Inside a robot's forearm, a long hollow shaft carries torque from a belt pulley to a gearbox input. Another shaft, 25 mm thick, turns inside it.

Datum: the rear face of the rear bearing; positive forward.
- Rear bearing: 45 mm bore, 12 wide, from 0 to 12; its inner ring must sit tight.
- Pulley: 45 mm bore, reaching back from 0, with room for 20 mm of shaft; key 4 × 4 × 16 centred at −10.
- Gearbox input: a 37 mm nose from 657 to 687, with a shoulder at 687 and a like key centred at 671.
- A steady bearing for the inner shaft, 25 × 37 × 7, lies from 470 to 477. It goes in from the front.
- Peak torque 8.2 Nm, 4,300 rpm, no whirling.
- Dry room; 600 a year.

Torque hardly matters here: 8.2 Nm gives less than 1 MPa in a 45 mm tube. Speed and fits decide.

I saw C45 tube to 706.5 mm, mill the rear key seat, slot the front keyway and grind the outside. As a simple beam over the 0.68 m between its supports, the tube would whirl near 15,000 rpm, over three times its speed.

The outside is 44.98 mm, so bearing and pulley slide on. Only a 14 mm band at the bearing is ground up to 45.012 mm to hold the inner ring tight.

The bore is 36.4 mm. From 470 mm forward it is ground out to 37.04 mm. That one size takes both the gearbox's nose and the steady bearing, which is glued against the small step at the end. The rear key seat is 2.5 mm deep and leaves 1.8 mm of wall, enough for this torque.

The model, in build123d:

```python
"""A4 tube, the hollow shaft of the robot's fourth axis. z runs forward; the rear face of the rear bearing lies at z = -285."""

import math
from collections import namedtuple
from build123d import *

ARM_LENGTH = 820
STOCK = 3  # on machined faces of castings
DRAFT = 1.5
LEAD_IN = 0.6
TIGHT, SLIDE, GLUE_PLAY = 0.012, 0.02, 0.04  # one ring of each bearing is fast (k5, M7 or glued), the other slides (g6, G7)
REAR_BEARING_X = -285
FORK_REAR = -352
KEY_WIDE, KEY_LONG, KEY_SEAT = 4, 16, 2.5  # DIN 6885 A
KEYWAY_DEEP = {4: 1.8, 6: 2.8, 10: 3.3}


def on_z(z, way=1, x=0, y=0):
    return Plane((x, y, z), x_dir=(1, 0, 0), z_dir=(0, 0, way))


def outline(points):
    """A polygon; a point's third number rounds that corner."""
    with BuildSketch() as sketch:
        with BuildLine():
            Polyline(*(p[:2] for p in points), close=True)
        make_face()
        for u, v, r in (p for p in points if len(p) == 3):
            fillet(sketch.vertices().sort_by_distance((u, v, 0))[0], r)
    return sketch.sketch


def spun(profile, face=Plane.XY):
    """The profile (radius, height) revolved about the face's normal."""
    with BuildPart() as part:
        revolve(Plane.XZ.rotated((0, 0, 37)) * outline(profile), Axis.Z)
    return face.location * part.part.solid()


def rod(face, r, low, high):
    return spun([(0, low), (r, low), (r, high), (0, high)], face)


def lean(height, degrees=DRAFT):
    return height * math.tan(math.radians(degrees))


def rounded_box(wide, high, r, u=0, v=0):
    return [(u + a * wide / 2, v + b * high / 2, r) for a, b in ((1, 1), (-1, 1), (-1, -1), (1, -1))]


def stadium(u0, u1, r):
    with BuildSketch() as sketch, Locations(((u0 + u1) / 2, 0)):
        SlotCenterToCenter(abs(u1 - u0), 2 * r)
    return sketch.sketch


def prism(face, shape, high, draft=0, edge=0):
    """A sketch or a list of corners, raised from the face (sunk, if high is negative), its far edge rounded."""
    sketch = outline(shape) if isinstance(shape, list) else shape
    plan = sketch.face() if sketch.face().normal_at().Z * high > 0 else -sketch.face()
    with BuildPart() as part:
        extrude(plan, abs(high), taper=draft)
        if edge:
            fillet(part.faces().sort_by(Axis.Z)[-1 if high > 0 else 0].edges(), edge)
    return face.location * part.part.solid()


Cut = namedtuple("Cut", "kind faces d depth more", defaults=[0])


def listed(faces):
    return faces if isinstance(faces, list) else [faces]


def flat(faces, wide, high, stock=STOCK + 0.5, r=11):
    return Cut("flat", [f.offset(stock) for f in listed(faces)], (wide, high), stock, r)


def drill_of(cut):
    """Diameter and full depth of the drill that a hole starts with."""
    return {"tap": (round(cut.d - cut.more, 2), cut.depth + 2 * cut.more), "ream": (cut.d - 0.2, cut.depth + 1), "drill": (cut.d, cut.depth)}[cut.kind]


def drill_point(d):
    return lean(d / 2, 20)


def cutter(cut):
    if cut.kind == "flat":
        (wide, high), r = cut.d, cut.more
        return prism(Plane.XY, stadium(r - wide / 2, wide / 2 - r, r) if high == 2 * r else rounded_box(wide, high, r), -cut.depth)
    r = cut.d / 2
    mouth = [(0, 0), (r + LEAD_IN, 0), (r, -LEAD_IN)] if cut.kind == "seat" else [(0, 0), (r, 0)]
    if cut.kind == "drill" and cut.more:
        mouth = [(0, 1), (cut.more / 2 + 1, 1), (r, r - cut.more / 2)]
    floor = [(0, -cut.depth)]
    if cut.kind in ("drill", "ream", "tap"):
        d, depth = drill_of(cut)
        floor = [(d / 2, -cut.depth), (d / 2, -depth)] * (d < cut.d) + [(0, -depth - drill_point(d))]
    return spun([*mouth, (r, -cut.depth), *floor])


def machine(cuts):
    """Takes the features off the part that is being built."""
    add([face.location * tool for cut in cuts.values() for tool in [cutter(cut)] for face in cut.faces], mode=Mode.SUBTRACT)


def keyway(bore, wide, low, high):
    """A hub's keyway, toward -x."""
    return prism(on_z(low), [(0, wide / 2), (-bore / 2 - KEYWAY_DEEP[wide], wide / 2), (-bore / 2 - KEYWAY_DEEP[wide], -wide / 2), (0, -wide / 2)], high - low)


def key_floor(d, z):
    """The floor of a shaft's key seat, toward -x."""
    return Plane((KEY_SEAT - d / 2, 0, z), x_dir=(0, 0, 1), z_dir=(-1, 0, 0))


def key_seats(d, *places):
    return {"key seats": flat([key_floor(d, z) for z in places], KEY_LONG, KEY_WIDE, KEY_SEAT, KEY_WIDE / 2)}


A4_NOSE_D = 37
A4_NOSE = (66, 96)
Shaft = namedtuple("Shaft", "d bore rear front keys bands track tip", defaults=[None, None])
CONE_ANGLE = 20
A4_PULLEY_X = REAR_BEARING_X
A4_REDUCER_X = ARM_LENGTH + FORK_REAR
A4_TUBE = Shaft(45, 36.4, A4_PULLEY_X - 19.5, A4_REDUCER_X - A4_NOSE[0], [A4_PULLEY_X - 10], [(A4_PULLEY_X, A4_PULLEY_X + 14, 45 + TIGHT)])
A5_STEADY = 185
A4_KEYWAY = (A4_TUBE.front - 28, A4_TUBE.front)
A4_SOCKET = (A5_STEADY, A4_TUBE.front, A4_NOSE_D + GLUE_PLAY)  # ground out for the steady bearing and the gearbox's nose


def shaft_profile(shaft, grown=0, bands=(), sizing=0):
    """grown, sizing: the stock on the radius and in the bore; the cones keep their place."""
    r, bore = (shaft.d - SLIDE) / 2 + grown, shaft.bore / 2
    steps = [corner for low, high, d in bands for corner in ((r, low), (d / 2, low), (d / 2, high), (r, high))]
    if not shaft.tip:
        return [(bore, shaft.rear), (r, shaft.rear), *steps, (r, shaft.front), (bore, shaft.front)]
    cone, nose = lean(r - shaft.tip / 2, 90 - CONE_ANGLE), LEAD_IN + grown
    outside = [(shaft.tip / 2, shaft.rear), (r, round(shaft.rear + cone, 2)), *steps, (r, shaft.front - nose), (r - nose, shaft.front)]
    if not bore:
        return [(0, shaft.rear), *outside, (0, shaft.front)]
    mouth = LEAD_IN + sizing
    return [(bore - sizing, shaft.rear + mouth), (bore + LEAD_IN, shaft.rear), *outside, (bore + LEAD_IN, shaft.front), (bore - sizing, shaft.front - mouth)]


def make_drive_shaft(shaft):
    with BuildPart() as part:
        add(spun(shaft_profile(shaft, bands=shaft.bands)))
        machine(key_seats(shaft.d, *shaft.keys))
        if shaft.tip:
            with BuildSketch(key_floor(shaft.d, shaft.keys[0]).offset(KEY_SEAT)):
                SlotOverall(KEY_LONG + 2 * LEAD_IN, KEY_WIDE + 2 * LEAD_IN)
            extrude(amount=-2 * LEAD_IN, taper=45, mode=Mode.SUBTRACT)
    return part.part


low, high, d = A4_SOCKET
with BuildPart() as tube:
    add(make_drive_shaft(A4_TUBE))
    add(rod(Plane.XY, d / 2, low, high), mode=Mode.SUBTRACT)
    add(keyway(A4_NOSE_D, KEY_WIDE, *A4_KEYWAY), mode=Mode.SUBTRACT)

result = tube.part
```
